Design the rotating disc that carries three free-swinging blades under a robotic mower.

Heights are from the lower face of the motor's hub, on the shaft axis:

- The hub's flange is 30 mm across, with three M3 threads on a 21 mm circle. A 9 mm washer and a screw head stand under its centre.
- Each blade is 35 × 18 × 0.6 mm, with its pivot 9 mm from one end and a mass of 2.6 g. Together the blades must sweep 220 mm.
- The blades' lower face runs 12.5 mm below the hub's face. Each pivots on an M4 screw with a shoulder 5.6 mm across and 1 mm long.
- Speed 2,900 rpm; peak torque 0.28 N m; blades hit stones and roots.
- A fixed cover lies 1.3 mm above the hub's face beyond radius 72 mm, with its wall at radius 113 mm.
- Wet grass; owners change blades each season.
- 30,000 a year.

Stones and wet grass call for a tough disc that does not rust, so it is moulded in PA6-GF30, 2.5 mm thick.

For a 220 mm sweep over the blades' corners, the pivots lie at √(220² − 18²)/2 − 26 = 83.6 mm radius. The disc ends at 95.6 mm, so 14 mm of each blade stands out to cut.

The middle is dished: the rim lies 11.5 mm below the hub's face, and the 1 mm shoulder then puts the blades at their height. The hub screws' heads sit up in this hollow, away from the grass, and the cone stiffens the plate. A 13 mm bore clears the centre washer.

Each blade pulls with 0.0026 × 304² × 0.092 = 22 N. Plastic threads would not last through yearly blade changes, so a boss 11 mm across at each pivot has a 6.15 mm hole for a flanged brass insert. The flange bears on the boss's top, so the screw cannot draw it out.

The part in build123d (millimetres):

```python
"""Main disc."""

import math
from build123d import *

DRAFT = 1
TRACK_Z = 16  # the dock's track, on which the mower stands
CUT_HEIGHTS = (20, 40, 60)
CUT_WIDTH = 220
BLADE_Z = TRACK_Z + CUT_HEIGHTS[1]
BLADE, BLADE_EYE = (35, 18, 0.6), 9
CUTTER_Z = 90
HUB_DROP = 21.5
HUB_PCD = 21


def slope(degrees):
    return math.tan(math.radians(degrees))


def polar(r, degrees, at=(0, 0)):
    return at[0] + r * math.cos(math.radians(degrees)), at[1] + r * math.sin(math.radians(degrees))


def outline(corners, inset=0.0, z=0.0):
    """A closed outline through corners (x, y, radius), drawn inset."""
    if sum(a[0] * b[1] - a[1] * b[0] for a, b in zip(corners, corners[1:] + corners[:1])) < 0:
        corners = corners[::-1]
    points, bends = [Vector(c[0], c[1], z) for c in corners], []
    for k, p in enumerate(points):
        a, b = (p - points[k - 1]).normalized(), (points[(k + 1) % len(points)] - p).normalized()
        turn = math.atan2(a.cross(b).Z, a.dot(b))
        inward = Vector(-(a + b).Y, (a + b).X).normalized()
        p, r = p + inward * (inset / math.cos(turn / 2)), corners[k][2] if len(corners[k]) > 2 else 0
        r = max(r - inset * math.copysign(1, turn), 0.4) if r and abs(turn) > 1e-4 else 0
        reach = r * math.tan(abs(turn) / 2)
        bends.append((p - a * reach, p + inward * math.copysign(r / math.cos(turn / 2) - r, turn), p + b * reach, r))
    edges = []
    for k, (start, middle, end, r) in enumerate(bends):
        edges += [Edge.make_three_point_arc(start, middle, end)] if r else []
        edges.append(Edge.make_line(end, bends[(k + 1) % len(bends)][0]))
    return Wire(edges)


def turned(profile, at=(0, 0), on=Plane.XY):
    """A solid of revolution from corners (radius, height)."""
    return on * (Pos(*at) * Solid.revolve(Face(Plane.XZ * outline(profile)), 360, Axis.Z))


def post(at, z0, z1, d, draft=DRAFT, on=Plane.XY):
    """A round post from its root z0 to its tip z1, where it is d across."""
    return turned([(0, z0), (d / 2 + abs(z1 - z0) * slope(draft), z0), (d / 2, z1), (0, z1)], at[:2], on)


def pin(at, z0, z1, d, on=Plane.XY):
    return post(at, z0, z1, d, 0, on)


HUB_SCREWS = [polar(HUB_PCD / 2, 90 + 120 * k) for k in range(3)]


def blade_circle(width):
    """The radius on which the blades pivot, so that their corners sweep the width."""
    return round(math.sqrt(width ** 2 - BLADE[1] ** 2) / 2 - BLADE[0] + BLADE_EYE, 1)


DISC_T, SHOULDER = 2.5, (5.6, 1)
DISC_RISE = CUTTER_Z - HUB_DROP - BLADE_Z - SHOULDER[1]
BLADE_INSERT = (6.3, 6)
INSERT_HOLE = 6.15


def disc(section, pivots, count):
    """Its underside at the blades is z = 0; each blade's screw seats on a brass insert that ends flush with it."""
    with BuildPart() as plate:
        with BuildSketch(Plane.XZ):
            add(Face(outline(section)))
        revolve(axis=Axis.Z)
        with PolarLocations(pivots, count):
            add(post((0, 0), 1, BLADE_INSERT[1], 11))
            Hole(INSERT_HOLE / 2, 10)
        add([pin(p, -1, 20, 3.3) for p in HUB_SCREWS], mode=Mode.SUBTRACT)
    return plate.part


r = blade_circle(CUT_WIDTH)

result = disc([(6.5, DISC_RISE - DISC_T), (27, DISC_RISE - DISC_T, 8), (58, 0, 12), (r + 12, 0), (r + 12, DISC_T), (58.4, DISC_T, 10), (27.4, DISC_RISE, 10), (6.5, DISC_RISE)], r, 3)
```
